Needed: 240 guide bushes a year, four to a machine. A 77 kg steel counterweight slides up and down two oiled steel tubes, 25 mm across, at up to 600 mm/s. A bush sits at each end of its two 32 mm bores.

Next to each bore the block has two M5 threads, 21 mm to each side of the tube's axis, with button-head screws 9.5 mm across. Side forces stay below about 50 N, since the chains pull in line with the tubes. During assembly the weight stands on an 8 mm pin through each tube, which presses on the lower bush's outer face with 380 N. The hole for this pin is drawn in line with the bush's two screws.

The bush must not jam if the tubes are slightly out of line, and must be replaceable from outside the block. The hall is dry and dusty, 5 to 40 °C.

Light side load and a steady slide on steel suit acetal. It runs with little oil and doesn't score the tube. At 240 a year I turn it from rod, where a mould would stand idle.

The bore is 25.4 mm, so 0.4 mm of play absorbs misaligned tubes. Over the bush's 25 mm length, 50 N gives 50 / (25 x 25) = 0.08 N/mm², which is very little. The body is 31.9 mm across, an easy push into the 32 mm bore, and 20 mm long.

A flange 54 mm across and 5 mm thick holds the bush from outside. It covers the screw heads' full width and, backed by the steel block, takes the parking pin's 380 N where the pin lies flat on it. In line with the screws, the pin would run under their heads, which stand 2.75 mm proud, and meet them first. The tubes are round and stand in round sockets, so I have each one fitted a quarter turn round. Its pin then lies square to the line of the screws, 21 - 9.5 / 2 - 8 / 2 = 12.25 mm clear of their heads. The fitter turns the tube by its pin before the weight comes down on it. Two 5.5 mm holes pass the screws. Chamfers of 1 mm at both ends of the bore lead the tube in, and one on the body's end helps it into the block.

The part in FreeCAD (millimetres):

```python
"""Guide bush."""

import FreeCAD as App
import Part
from FreeCAD import Vector

CLEAR = {3: 3.4, 4: 4.5, 5: 5.5, 6: 6.6, 8: 9, 10: 11, 12: 13.5, 16: 18}


def grid(xs, ys):
    return [(x, y) for x in xs for y in ys]


def both(size):
    return (-size, size)


GUIDE_D = 25
BUSH_SEAT, BUSH_L, BUSH_FLANGE, BUSH_FLANGE_T, BUSH_SCREWS = 32, 20, 54, 5, grid(both(21), [0])
BUSH_D, BUSH_BORE, BUSH_CHAMFER = BUSH_SEAT - 0.1, GUIDE_D + 0.4, 1  # free on the tube


def half_section(*points):
    """A face of (radius, z) points, to be revolved about Z."""
    corners = [Vector(r, 0, z) for r, z in points]
    return Part.Face(Part.makePolygon(corners + corners[:1]))


inner, outer, rim, top, c = BUSH_BORE / 2, BUSH_D / 2, BUSH_FLANGE / 2, BUSH_L + BUSH_FLANGE_T, BUSH_CHAMFER
part = half_section((inner, top - c), (inner + c, top), (rim, top), (rim, BUSH_L), (outer, BUSH_L), (outer, c), (outer - c, 0), (inner + c, 0), (inner, c)).revolve(Vector(0, 0, 0), Vector(0, 0, 1), 360)
for x, y in BUSH_SCREWS:  # the tube is fitted with its parking pin square to their line
    part = part.cut(Part.makeCylinder(CLEAR[5] / 2, BUSH_FLANGE_T + 2, Vector(x, y, BUSH_L - 1)))

result = part
Part.show(result)
```
